- 800 a year, for the wheels of a sewer crawler that is carried by hand.
- The hub carries a rubber tyre, moulded on it, with a bore of 96 mm and a width of 34 mm.
- Datum: the shoulder that the hub seats on, positive outward; the tyre starts there too.
- Spigot: 19.96 mm, 17.5 mm long. Its key is 6 mm wide and 14 mm long with round ends, centred at 8.5 mm, with its top 12.5 mm from the axis.
- One M6 bolt clamps the hub through a washer 30 mm across and 3 mm thick, and a lock washer of 2.2 mm. The bolt's head is 4 mm high.
- Nothing may stand out past the tyre's outer face, where it would scrape the pipe.
- Load: 6 N m when the wheel jams, and up to 66 N square to the pipe wall.
- Sewage and grit.

Weight and sewage point to anodised aluminium, and a round piece with a deep dish suits turning. The keyway is then broached.

The boss is 18 mm long, 0.5 mm more than the spigot, so the washer clamps the hub and not the spigot's end. Washers and bolt head then end at 27.2 mm, which is 6.8 mm inside the wheel's face. At 34 mm across, the boss carries the whole washer and leaves 4.2 mm over the keyway.

The key bears on its 8 mm of straight length: 6,000 / 10 / (8 × 2.5) = 30 MPa.

A 3.5 mm web at the inner face joins the boss to a 3 mm rim. The jam torque shears it with only 6,000 / (2π × 17² × 3.5) = 0.9 MPa at the boss.

The part in build123d (millimetres):

```python
"""Hub."""

from build123d import *

TYRE_W = 34
RIM_D, RIM_WALL, HUB_WEB, HUB_BOSS_D, HUB_BOSS_L = 96, 3, 3.5, 34, 18
SPIGOT_D = 20
HUB_KEY_W = 6


def outline(plane, *corners, cut=fillet):
    """A sketch through corners (u, v); a third number rounds that corner."""
    points = [c[:2] for c in corners]
    turn = sum(a[0] * b[1] - b[0] * a[1] for a, b in zip(points, points[1:] + points[:1]))
    with BuildSketch(plane, mode=Mode.PRIVATE) as sketch:
        Polygon(*(points if turn > 0 else points[::-1]), align=None)
        for u, v, size in (c for c in corners if len(c) == 3):
            cut(sketch.vertices().sort_by_distance((u, v, 0))[0], size)
    return sketch.sketch


def half_section(*corners):
    """Half the section of a round piece, as (diameter, z); a third number chamfers that corner."""
    return outline(Plane.XZ, *[(c[0] / 2, *c[1:]) for c in corners], cut=chamfer)


def keyway(width, reach, length):
    """A broached DIN 6885 keyway on the +X side of a bore along Z."""
    Box(reach, width, length, align=(Align.MIN, Align.CENTER, Align.MIN), mode=Mode.SUBTRACT)


with BuildPart() as hub:
    revolve(half_section((SPIGOT_D, 0, 0.8), (RIM_D, 0), (RIM_D, TYRE_W), (RIM_D - 2 * RIM_WALL, TYRE_W, 1), (RIM_D - 2 * RIM_WALL, HUB_WEB),
                         (HUB_BOSS_D, HUB_WEB), (HUB_BOSS_D, HUB_BOSS_L), (SPIGOT_D, HUB_BOSS_L)), Axis.Z)
    keyway(HUB_KEY_W, 12.8, HUB_BOSS_L)

result = hub.part
```
